We need the inboard half of a toy robot's right sole, which closes against an outboard half on the foot's middle plane. Take the ankle axis and that plane as datum; the floor is 50.6 mm below. A gearbox carries the sole on two pegs, 3.8 mm thick and 2.6 mm long, with shoulders 19.2 mm from the plane, both 42.6 mm down, one 27 mm ahead and one 2.4 mm behind. A 30 mm drive wheel turns 20 mm behind and 35.6 mm down, between 11.8 and 19.8 mm out. Under the toe, 54 mm ahead and 43.6 mm down, the sole holds a 3 mm steel pin, 40 mm long, for a 14 mm roller that is 14 mm wide. The whole robot, 12.6 N, may rest on that roller. If it rocks, the sole must catch it softly. The foot's upper cover tucks in behind the sole's rim, 2.05 mm under the sole's outer skin, and reaches 41 mm down. The other foot leaves 50 mm inboard. Yearly quantity: 100,000.

ABS, moulded with a 1.8 mm wall, is stiff enough: this half takes only 12.6/2 = 6.3 N from the roller pin. The pin's boss starts beside the roller, and its bore narrows with the draft toward the pin's end, so the pin sits closest there.

The sole's underside stays 1.3 mm above the floor. Small skids at heel and toe stand 0.7 and 1.0 mm off it, and touch after about 1.3° and 2.1° of tilt, before the body falls further.

Two bosses sit on the gearbox's pegs. The front hole is round and locates; the rear is a slot that takes up spacing errors. Wheel and roller pass through windows whose edges lean 4°, so the mould's core shuts off on them without slides.

Screws at heel and toe enter from this side, which the other foot hides. The top is open, with a rim that overlaps the foot's upper cover.

The part in CadQuery (millimetres):

```python
"""Right sole inner. From the ankle axis X runs back and Y up; Z runs inboard from the foot's middle plane."""

import math
import cadquery as cq

WALL, RIB_DRAFT, DRAFT = 2, 0.6, 1
SEAT = 0.1
BELOW, ABOVE = -4, 50  # ribs and bosses run between these heights, as far as the shell has room
LEFT = 1
RIGHT = -1
CLEAR_D, WELL_D, WELL_BOSS_D = 2.2, 4.3, 6.7
SPIGOT_D, SPIGOT_H, SCREW_SEAT = 3.8, 1.2, 2.6  # each boss enters the well opposite
PEG_D, PEG_H, PEG_SLOT = 3.8, 2.6, 0.6  # a slot so much longer than wide takes up the scatter of two pegs' distance
HIP_Z = 184
KNEE_AT = (-2, -60)  # from the hip
SHIN_TOP = (-8, 74)  # the knee, from the ankle
STRIDE = 8
FOOT = [(-84.5, -49.3, 7), (51, -49.3, 7), (48, -31, 20), (37, -4, 12), (28, 1, 10), (-42, 2, 40), (-66, -7, 30), (-83, -27, 22)]
FOOT_ROWS = [(12, 0.8, 0.4, 0.25, 0.3), (25, 4.5, 1.6, 0.5, 1.2), (37.5, 12, 10, 0.9, 3), (43.5, 26, 19, 2.2, 8), (45, 48, 38, 10, 18)]
FOOT_SWELL = [(-50, 1), (-38, 0.99), (-18, 0.9), (3, 0.77)]
FOOT_ALONG = [(-85, 1.05), (-45, 1.04), (0, 0.97), (52, 0.9)]
FOOT_WALL = 1.8
WINDOW_LEAN, WHEEL_WINDOW, IDLER_WINDOW = 4, 10.1, 7.4  # of the edges of windows, and the half lengths of the sole's
SKIDS = [((40, 51.3), -49.2, 9.5), ((44, 52), -49.9, 4.5), ((-82, -75), -49.6, 4.5)]  # under heel and toe: span, underside, half width; they catch the robot when it rocks
FOOT_OPENING = [(-64, 12, 0), (-63, -12, 6), (-59, -24, 8), (-42, -27, 8), (-34, -38, 3), (28, -38, 5), (35, -32, 4), (58, -32, 0), (58, 12, 0)]
FOOT_SCREWS = [(-67, -41.3), (41, -41.3)]
TOE_PANEL = [(-25, -44, 0), (25, -44, 0), (23.5, -29, 3), (14, -19, 3), (-14, -19, 3), (-23.5, -29, 3)]
ROD_AT = (15, -7)
KNEE_PIN = (20, -4)  # from the knee
WHEEL_D = 30
WHEEL_W = 8
WHEEL_IN = 11.8
WHEEL_Y = 20
AXLE_D = 3
IDLER_D = 14
IDLER_HUB = 14
IDLER_Y = -54
IDLER_PIN_L = 40
FOOT_CASE_H = 11.2
SKIN_TOLERANCE = 0.03


def tan(angle):
    return math.tan(math.radians(angle))


def polar(radius, angle, centre=(0, 0)):
    return centre[0] + radius * math.cos(math.radians(angle)), centre[1] + radius * math.sin(math.radians(angle))


def bearing(a, b):
    """The angle of the line from a to b."""
    return math.degrees(math.atan2(b[1] - a[1], b[0] - a[0]))


def crossing(a, ra, b, rb, side):
    """The point ra from a and rb from b, left (1) or right (-1) of the line from a to b."""
    d = math.dist(a, b)
    return polar(ra, bearing(a, b) + side * math.degrees(math.acos((ra**2 + d**2 - rb**2) / (2 * ra * d))), a)


def oblong(x0, x1, y0, y1, r=0):
    return [(x0, y0, r), (x1, y0, r), (x1, y1, r), (x0, y1, r)]


def outline(corners, grow=0.0, z=0.0):
    """The closed wire round corners (x, y, radius), grown outward."""
    points = [cq.Vector(c[0], c[1], z) for c in corners]
    pairs = list(zip(points, points[1:] + points[:1]))
    sense = math.copysign(1, sum(a.cross(b).z for a, b in pairs))
    ways = [(b - a).normalized() for a, b in pairs]
    turns = [math.atan2(ways[k - 1].cross(w).z, ways[k - 1].dot(w)) * sense for k, w in enumerate(ways)]
    legs = [c[2] * abs(math.tan(t / 2)) for c, t in zip(corners, turns)]
    room = [min(1, 0.9 * (b - a).Length / (legs[k] + legs[(k + 1) % len(legs)] + 1e-9)) for k, (a, b) in enumerate(pairs)]
    ends = []
    for k, point in enumerate(points):
        before, after, half = ways[k - 1], ways[k], turns[k] / 2
        out = (before + after).cross(cq.Vector(0, 0, sense)).normalized()
        point = point + out * (grow / math.cos(half))
        if not corners[k][2] or abs(half) < 1e-3:
            ends.append([point])
            continue
        r = max(corners[k][2] * min(room[k - 1], room[k]) + math.copysign(1, half) * grow, 0.2)
        leg = r * abs(math.tan(half))
        ends.append([point - before * leg, point - out * math.copysign(r / math.cos(half) - r, half), point + after * leg])
    edges = []
    for here, following in zip(ends, ends[1:] + ends[:1]):
        edges += [cq.Edge.makeThreePointArc(*here)] if len(here) == 3 else []
        edges.append(cq.Edge.makeLine(here[-1], following[0]))
    return cq.Wire.assembleEdges(edges)


def slab(corners, z0=BELOW, z1=ABOVE, draft=DRAFT, true_at=None):
    """The outline raised from z0 to z1. It narrows upward by the draft, and has its sizes at the height true_at (z0 if left out)."""
    if not draft:
        return cq.Solid.extrudeLinear(outline(corners, 0, z0), [], cq.Vector(0, 0, z1 - z0))
    true_at = z0 if true_at is None else true_at
    low, high = (outline(corners, -(z - true_at) * tan(draft), z) for z in (z0, z1))
    if any(r for _, _, r in corners):
        return cq.Solid.makeLoft([low, high], True)
    sides = [
        cq.Face.makeFromWires(cq.Wire.makePolygon([a.startPoint(), a.endPoint(), b.endPoint(), b.startPoint()], close=True))
        for a, b in zip(low.Edges(), high.Edges())
    ]
    return cq.Solid.makeSolid(cq.Shell.makeShell([cq.Face.makeFromWires(low), *sides, cq.Face.makeFromWires(high)]))


def pin(at, d, z0, z1, draft):
    """A round of diameter d at z0 that narrows toward z1 by the draft."""
    return cq.Solid.makeCone(d / 2, d / 2 - (z1 - z0) * tan(draft), z1 - z0, cq.Vector(at[0], at[1], z0), cq.Vector(0, 0, 1))


def strip(a, b, width, r=0):
    """Corners of a bar from a to b."""
    angle = bearing(a, b)
    return [(*polar(width / 2, angle + turn, end), r) for end, turn in ((a, 90), (a, -90), (b, -90), (b, 90))]


def slot(a, b, width):
    """Corners of a round-ended slot whose end centres are a and b."""
    angle = bearing(a, b)
    return strip(polar(-width / 2, angle, a), polar(width / 2, angle, b), width, width / 2)


def rib(a, b, thick, z0=BELOW):
    """A rib that hangs from the shell's crown down to z0."""
    return slab(strip(a, b, thick), z0, ABOVE, -RIB_DRAFT, true_at=max(z0, 0))


def boss(at, d, z0=BELOW):
    return pin(at, d, z0, ABOVE, -RIB_DRAFT)


def last_below(values, at):
    """The index of the last of the rising values that is not above at."""
    return sum(value <= at for value in values) - 1


def eased(table, at):
    """The value at a place, on a smooth curve through the table that never overshoots."""
    places, values = zip(*table)
    rates = [(v1 - v0) / (p1 - p0) for (p0, v0), (p1, v1) in zip(table, table[1:])]
    slopes = [rates[0], *(2 * p * q / (p + q) if p * q > 0 else 0 for p, q in zip(rates, rates[1:])), rates[-1]]
    k = min(max(last_below(places, at), 0), len(rates) - 1)
    h = places[k + 1] - places[k]
    t = (at - places[k]) / h
    return (1 + 2 * t) * (1 - t) ** 2 * values[k] + t * (1 - t) ** 2 * h * slopes[k] + t * t * (3 - 2 * t) * values[k + 1] + t * t * (t - 1) * h * slopes[k + 1]


def traced(corners, count):
    """Points round the outline, anticlockwise, closer together where it turns."""
    wire, fine = outline(corners), 8 * count
    points = [wire.positionAt(k / fine) for k in range(fine)]
    if sum(a.cross(b).z for a, b in zip(points, points[1:] + points[:1])) < 0:
        points.reverse()
    turns = [math.degrees((points[k] - points[k - 1]).getAngle(points[(k + 1) % fine] - points[k])) for k in range(fine)]
    weights = [500 / fine + sum(turns[(k + j) % fine] * (7 - abs(j)) for j in range(-6, 7)) / 49 for k in range(fine)]
    run = [0]
    for weight in weights:
        run.append(run[-1] + weight)
    spots = [(last_below(run, s), s) for s in (run[-1] * k / count for k in range(count))]
    return [points[k] + (points[(k + 1) % fine] - points[k]) * ((s - run[k]) / weights[k]) for k, s in spots]


def pillow(corners, rows, swell, across, depth=0.0, count=48):
    """A sculpted half body: the outline, lofted up through rows that draw it in, and closed at the last row's height.
    swell and across scale its height along Y and along X.
    It reaches a little past the seam. With a depth it is the same body that far under the skin."""
    rim = traced(corners, count)
    x0, x1 = min(p.x for p in rim), max(p.x for p in rim)
    y0, y1 = min(p.y for p in rim), max(p.y for p in rim)
    boxes = [(0, x0, x1, y0, y1)] + [(z, x0 + a, x1 - b, y0 + c, y1 - d) for z, a, b, c, d in rows]
    top, a, b, c, d = rows[-1]
    boxes.append((top, x0 + (x1 - x0) * 0.97 * a / (a + b), x1 - (x1 - x0) * 0.97 * b / (a + b), y0 + (y1 - y0) * 0.97 * c / (c + d), y1 - (y1 - y0) * 0.97 * d / (c + d)))
    mix = lambda a, b, t: [p + (q - p) * t for p, q in zip(a, b)]
    joints = [boxes[0], *(mix(a, b, 0.5) for a, b in zip(boxes[1:-2], boxes[2:-1])), boxes[-1]]

    def box(t):
        k = min(int(t), len(joints) - 2)
        return mix(mix(joints[k], boxes[k + 1], t - k), mix(boxes[k + 1], joints[k + 1], t - k), t - k)

    def ring(t):
        z, a, b, c, d = box(t)
        flat = [(a + (p.x - x0) * (b - a) / (x1 - x0), c + (p.y - y0) * (d - c) / (y1 - y0)) for p in rim]
        return [cq.Vector(u, v, z * eased(swell, v) * eased(across, u)) for u, v in flat]

    rings, normals = [], []
    for t in [k / 6 for k in range(6 * (len(joints) - 1) + 1)]:
        points, higher = ring(t), ring(t + 0.001)
        normals.append([(points[(k + 1) % count] - points[k - 1]).cross(higher[k] - p).normalized().toTuple() for k, p in enumerate(points)])
        rings.append(points)
    for _ in range(4):  # evened out, so that the inside doesn't fold under a tight corner
        bands = zip([normals[0], *normals], normals, [*normals[1:], normals[-1]])
        normals = [[[sum(axis) for axis in zip(*(row[(k + j) % count] for row in band for j in (-1, 0, 1)))] for k in range(count)] for band in bands]
    rings = [[p - cq.Vector(*n).normalized() * depth for p, n in zip(points, row)] for points, row in zip(rings, normals)]
    rings[0] = [cq.Vector(p.x, p.y, -1 - 0.3 * depth) for p in rings[0]]
    middle = sum(rings[-1], cq.Vector()) * (1 / count)
    up = sum((cq.Vector(*n) for n in normals[-1]), cq.Vector()).normalized()
    rings[-1] = [p - up * (p - middle).dot(up) for p in rings[-1]]
    skin = cq.Face.makeSplineApprox([smooth_ring(points) for points in rings], tol=SKIN_TOLERANCE, minDeg=3, maxDeg=3)
    ends = [cq.Face.makeFromWires(cq.Wire.assembleEdges([edge])) for edge in skin.Edges() if edge.IsClosed()]
    return cq.Solid.makeSolid(cq.Shell.makeShell([skin, *ends]))


def smooth_ring(poles):
    """Points on the closed cubic spline of these poles."""
    p, points = [pole.toTuple() for pole in poles], []
    for k in range(len(p) + 1):
        four = list(zip(*(p[(k + j) % len(p)] for j in (-1, 0, 1, 2))))
        points.append(cq.Vector(*((a + 4 * b + c) / 6 for a, b, c, _ in four)))
        points.append(cq.Vector(*((a + 23 * b + 23 * c + d) / 48 for a, b, c, d in four)))
    return points[:-1]


def height(body, at):
    """How high the body stands at a place."""
    line = cq.Edge.makeLine(cq.Vector(*at, -20), cq.Vector(*at, 80))
    return max(vertex.Z for vertex in line.intersect(body).Vertices())


def joined(*solids):
    """Ribs, or openings, as one feature."""
    return cq.Workplane().newObject(list(solids)).combine()


def braced(at, d, corners, z0=BELOW):
    """A boss; where it stands close to the outline's wall, it is joined to it."""
    wall = min(((p.x, p.y) for p in traced(corners, 200)), key=lambda p: math.dist(p, at))
    return [boss(at, d, z0), *([rib(at, wall, d - 0.6, z0)] if math.dist(at, wall) < d / 2 + WALL + 2.2 else [])]


def core(at, d, z, room):
    """Cores a boss out, from z to the top of the shell's room."""
    return pin(at, d, z, min(height(room, polar(d / 2, turn, at)) for turn in (0, 90, 180, 270)), RIB_DRAFT)


def sockets(places, z, corners, room):
    """Bosses that hang down to z, and their holes for a gear case's two pegs. The first hole locates; slotted, the second only clocks."""
    (first, second), d, span = places, PEG_D + 1.5 * SEAT, (z - 1, z + PEG_H + 0.4, RIB_DRAFT)
    ends = [polar(way * PEG_SLOT / 2, bearing(first, second), second) for way in (-1, 1)]
    holes = [pin(first, d, *span), core(first, PEG_D - 0.4, z, room), slab(slot(*ends, d), *span), core(second, PEG_D - 0.4, z, room)]
    return [solid for at in places for solid in braced(at, PEG_D + 2.8, corners, z)], holes


SIDES = (LEFT, RIGHT)


def swung(point, angle, origin=(0, 0)):
    """A point of a link that stands at origin and is turned by the angle."""
    return polar(math.hypot(*point), bearing((0, 0), point) + angle, origin)


def leg_at(forward):
    """Knee, shin angle and ankle, from the hip, with the thigh swung forward by this angle."""
    knee = swung(KNEE_AT, -forward)
    shin_pin = crossing(knee, math.hypot(*KNEE_PIN), ROD_AT, KNEE_LINK_L, -1)
    lean = bearing(knee, shin_pin) - bearing((0, 0), KNEE_PIN)
    return knee, lean, swung((-SHIN_TOP[0], -SHIN_TOP[1]), lean, knee)


KNEE_LINK_L = math.dist(ROD_AT, swung(KNEE_PIN, 0, KNEE_AT))
ANKLE_Z = HIP_Z + min(leg_at(s * STRIDE)[2][1] for s in SIDES)
FOOT_AXLE = (WHEEL_Y, WHEEL_D / 2 - ANKLE_Z)
SOLE_PEGS = [(-27, -42.6), (2.4, -42.6)]
IDLER_AT = (IDLER_Y, IDLER_D / 2 - ANKLE_Z)


def foot_skin(depth=0.0):
    return pillow(FOOT, FOOT_ROWS, FOOT_SWELL, FOOT_ALONG, depth=depth)


def sole_blank():
    """The white sole with its toe cap and skids, from the ankle's axis."""
    toe_panel = slab([(z, y, r) for y, z, r in TOE_PANEL], -95, -55, 0).moved(cq.Location(cq.Plane.named("YZ")))
    toe_cap = cq.Workplane(obj=toe_panel).intersect(cq.Workplane(obj=foot_skin(-0.7)))
    skids = joined(*[slab(oblong(*span, low, -46, 1), -1, half) for span, low, half in SKIDS])
    under_seam = cq.Workplane(origin=(0, 0, -40)).rect(300, 300).extrude(40)
    return cq.Workplane(obj=foot_skin()).union(toe_cap).union(skids).cut(under_seam)


def sole_windows(low=-55):
    """For the wheel and the idler, from low up through the sole. Their edges lean, so that the mould can shut off along them."""
    windows = ((FOOT_AXLE, WHEEL_WINDOW, WHEEL_IN + WHEEL_W + 1), (IDLER_AT, IDLER_WINDOW, IDLER_HUB / 2 + 0.25))
    return [slab(oblong(y - reach, y + reach, low, z - 2), BELOW, width, WINDOW_LEAN, true_at=width) for (y, z), reach, width in windows]


# Two pegs of the foot's gearbox hold it; the silver upper lies under its rim.
wells = joined(*[pin(at, WELL_D, SCREW_SEAT, ABOVE, -RIB_DRAFT) for at in FOOT_SCREWS])
outer = sole_blank().cut(wells)

room = foot_skin(FOOT_WALL)
seats, seat_holes = sockets(SOLE_PEGS, FOOT_CASE_H + 8.05, FOOT, room)

well_bores = (
    cq.Workplane(origin=(0, 0, BELOW))
    .pushPoints(FOOT_SCREWS)
    .circle(SPIGOT_D / 2 + SEAT)
    .extrude(SPIGOT_H - BELOW)
    .pushPoints(FOOT_SCREWS)
    .circle(CLEAR_D / 2)
    .extrude(SCREW_SEAT + 0.5 - BELOW)
)
openings = joined(
    slab(FOOT_OPENING, true_at=20),
    *seat_holes,
    pin(IDLER_AT, AXLE_D + 0.38, 5, IDLER_PIN_L / 2 + 0.2, RIB_DRAFT),
    *sole_windows(),
    core(IDLER_AT, 2.6, 19, room),
).union(well_bores)

bosses = joined(
    *[solid for at in FOOT_SCREWS for solid in braced(at, WELL_BOSS_D, FOOT)],
    *seats,
    *braced(IDLER_AT, AXLE_D + 3.2, FOOT, IDLER_HUB / 2 + 0.3),
)
hollow = cq.Workplane(obj=room).cut(bosses).union(openings)

result = outer.cut(hollow)
```
